A small gas valve is sealed by thin metal diaphragms. This part passes the force of a screwed bonnet to their rim. The same part should also serve a pressure regulator. Heights are from the top of the diaphragm's flat rim.

- The diaphragm is 18.9 mm across, flat outside 16 mm, and domed up to 0.45 mm inside. It lies in a 19 mm bore.
- The bonnet is of 304. It turns as it tightens and presses with about 7 kN. Its face reaches out to 18.5 mm and in to 15 mm at the least.
- A 7.92 mm button slides through the middle. With the valve shut its top is at 4.15, and it must stand 0.15 above this part.
- In the regulator, a hub with an 11 mm head, its top at 1.1, must be stopped after rising 0.2 mm.
- This part is on the dry side of the diaphragm.
- 10,500 a year.

Every height here sets a stroke or a stop, so the ring comes from the neighbours' numbers. The button asks for a total height of 4.0 mm. The hub's stop asks for a recess 1.3 mm deep, which also clears the 0.45 mm dome. These faces are gauged to 0.02 mm.

The ring touches the diaphragm only on a narrow land, from 16 to 17.2 mm in diameter. That is 31 mm², so 7 kN gives about 220 MPa, enough to bed the rim down gas-tight. Outside the land the face slopes away by 0.3 mm.

A separate ring also lets the bonnet turn on steel instead of dragging the thin foil round. Both are 304, which galls if it turns dry under this load, and the ring would then turn with the bonnet and take the foil along. So the ring's top face, and only that face, needs a thin film of PFPE grease before the bonnet goes on. Its bore is 8 mm, which guides the button with 0.08 mm of play. The outside is 18.9 mm, to drop into the 19 mm bore.

It is a plain turned part in 304, passivated. Gas doesn't reach it, so it needs no 316L.

CAD program (FreeCAD, mm):

```python
"""Clamp ring. Its narrow land seals the diaphragm on the body's ledge."""

import FreeCAD as App
import Part
from FreeCAD import Vector

CHAMBER_D = 16
DISC_D = 18.9
RING_H = 4
RING_LAND = 17.2
RING_ROOM = 1.3
BUTTON_D = 8


def outline(*points):
    """Half section of a turned piece, from (diameter, z)."""
    corners = [Vector(d / 2, 0, z) for d, z in points]
    return Part.Face(Part.makePolygon(corners + corners[:1]))


ring = outline((BUTTON_D, RING_ROOM), (CHAMBER_D - 1, RING_ROOM), (CHAMBER_D, 0), (RING_LAND, 0), (DISC_D, 0.3),
               (DISC_D, RING_H - 0.2), (DISC_D - 0.4, RING_H), (BUTTON_D, RING_H)).revolve(
                   Vector(0, 0, 0), Vector(0, 0, 1), 360)

result = ring
Part.show(result)
```
